- Needed: 600 a year, for a tracked wheelchair that climbs stairs.
- The piece joins the chassis to the front of a track carriage and swings as the carriage is raised and lowered.
- Both ends turn on fixed bronze bushes of 15.94 outside diameter, 6.3 long between a 22 mm flange and a 20 mm washer. Their centres are 270 apart.
- Datum: the upper bush. A cross beam's flat underside lies 17.6 above its centre, at every angle of the swing.
- Swing at the upper end: about 77 degrees.
- Load: up to 2 kN in push or pull. It can also be knocked by step edges.
- Wet and gritty surroundings.

Push decides the section here, because a slim link can buckle. A flat 20 × 6 has I = 360 mm⁴ the weak way. Over 270 mm it buckles at about 10 kN, five times the load.

It is laser-cut from 6 mm S355. The load alone would allow a milder steel, but the higher yield leaves more in hand when a step edge strikes the link.

The eyes have a 14 mm radius, which leaves 3.6 mm to the beam above. With a 16 mm bore, 12 × 6 mm of metal remains across each eye: 28 MPa at 2 kN. Both bores are reamed, for 0.06 mm of running clearance on the bushes. The 6 mm thickness leaves 0.3 mm of end play.

The part in CadQuery (millimetres):

```python
"""Carriage link. The origin is the centre of the lower eye; the upper bush, the datum, is at (0, LINK_L)."""

import cadquery as cq

LINK_L = 270
LINK_W = 20
LINK_T = 6
LINK_EYE_R = 14
LINK_BUSH_D = 16

eyes = [(0, 0), (0, LINK_L)]

result = (
    cq.Workplane("XY")
    .center(0, LINK_L / 2)
    .rect(LINK_W, LINK_L)
    .extrude(LINK_T)
    .union(cq.Workplane("XY").pushPoints(eyes).circle(LINK_EYE_R).extrude(LINK_T))
    .cut(cq.Workplane("XY").pushPoints(eyes).circle(LINK_BUSH_D / 2).extrude(LINK_T))
)
```
